- Role: holds a 12.5 kg regulator ring down, and carries the upper shaft bearing, the end stop, a switch and a contact strip.
- Datum: shaft axis and the ring's top face; x along the middle of its 28-degree unwound gap.
- Ring: bore 76 mm, live at 250 V.
- Three M5 bolts, 32 mm out at 0, 120 and 240 degrees, run through the bore into an earthed metal deck.
- Bearing: bush, 12 mm press fit, 1 mm flange on top. A 0.7 mm spring washer follows, then the hub at 11.7 mm.
- Stop: M5 screw at x = 79.8, pushed sideways with 80 N, 32 mm above the datum.
- M3 screws, 7.5 mm deep: switch (6.8, -47.0), (-1.2, -40.2); strip (31, 34), (23, 34).
- Brush gear sweeps from radius 58 to 86, up to 17.5 degrees from the gap's middle.
- 400 a year.

A metal plate here would be earthed through its bolts and lie on a live winding. Phenolic laminate insulates the two.

Hub, washer and flange leave 10 mm above the ring, and the plate fills it. M3 screws 7.5 mm deep then end 2.5 mm above the winding. The disc is 110 mm across, 3 mm inside the brush gear's sweep. A plug 75 mm across and 5 mm deep centres the plate in the 76 mm bore.

The stop stands outside the disc, so a 20 mm wide ear runs out to it over the unwound gap, and the brush gear halts about 2.4 mm from the corner where ear and disc meet. The stop's 80 N acts 27 mm above the ear's middle and twists it with 2.2 N m, a few MPa in a 20 x 10 mm section. Corners of 7 mm radius join ear and disc.

The plate is routed, which leaves the plug standing, then tapped.

The model, in OpenSCAD:

```openscad
// Coil clamp.

$fn = 192;

CLEAR_M5 = 5.5;  // clearance hole
SWEEP = 325;
PLATE_D = 110;
CLAMP_T = 10;
PLUG_D = 75;
PLUG_H = 5;
EAR_W = 20;
EAR_R = 7;
COIL_BOLT_R = 32;
BUSH_D = 12;
CARRIER_W = 32;
STRIP_AT = [38, 34];
STRIP_HOLES = [7, 15];
BUFFER_D = 16;
REST = (360 - SWEEP) / 2;  // the carrier's angle to the gap's middle, at either stop
BUFFER_X = (CARRIER_W + BUFFER_D) / 2 / sin(REST);
ROLLER_ANGLE = -40;
ROLLER_R = 24.7;
SWITCH_ROLLER = [12.6, 16.2];
MOUNT_SLOTS = [[-19, 5.5], [-19, 16]];
eps = 0.01;

function polar(radius, angle) = radius * [cos(angle), sin(angle)];

function turn(p, angle) = [
    p.x * cos(angle) - p.y * sin(angle),
    p.x * sin(angle) + p.y * cos(angle)
];

function switch_point(p) = turn(p - SWITCH_ROLLER - [0, ROLLER_R], ROLLER_ANGLE + 90);

COIL_BOLTS = [for (a = [0, 120, 240]) polar(COIL_BOLT_R, a)];
STRIP_SCREWS = [for (x = STRIP_HOLES) STRIP_AT - [x, 0]];
MOUNT_SCREWS = [for (p = MOUNT_SLOTS) switch_point(p)];
CLAMP_TAPS = [
    [3, concat(MOUNT_SCREWS, STRIP_SCREWS)],
    [5, [[BUFFER_X, 0]]]
];

// the ear carries the stop
module ear() {
    hull()
        for (x = [0, BUFFER_X])
            translate([x, 0])
                circle(d = EAR_W);
}

module clamp() {
    linear_extrude(CLAMP_T)
        offset(r = -EAR_R)
            offset(delta = EAR_R)
                union() {
                    circle(d = PLATE_D);
                    ear();
                }
}

module plug() {
    translate([0, 0, -PLUG_H])
        cylinder(d = PLUG_D, h = PLUG_H + eps);
}

module holes(d, places) {
    for (p = places)
        translate([p.x, p.y, -PLUG_H - eps])
            cylinder(d = d, h = PLUG_H + CLAMP_T + 2 * eps);
}

difference() {
    union() {
        clamp();
        plug();
    }

    for (tap = CLAMP_TAPS)
        holes(tap[0], tap[1]);

    holes(BUSH_D, [[0, 0]]);
    holes(CLEAR_M5, COIL_BOLTS);
}
```
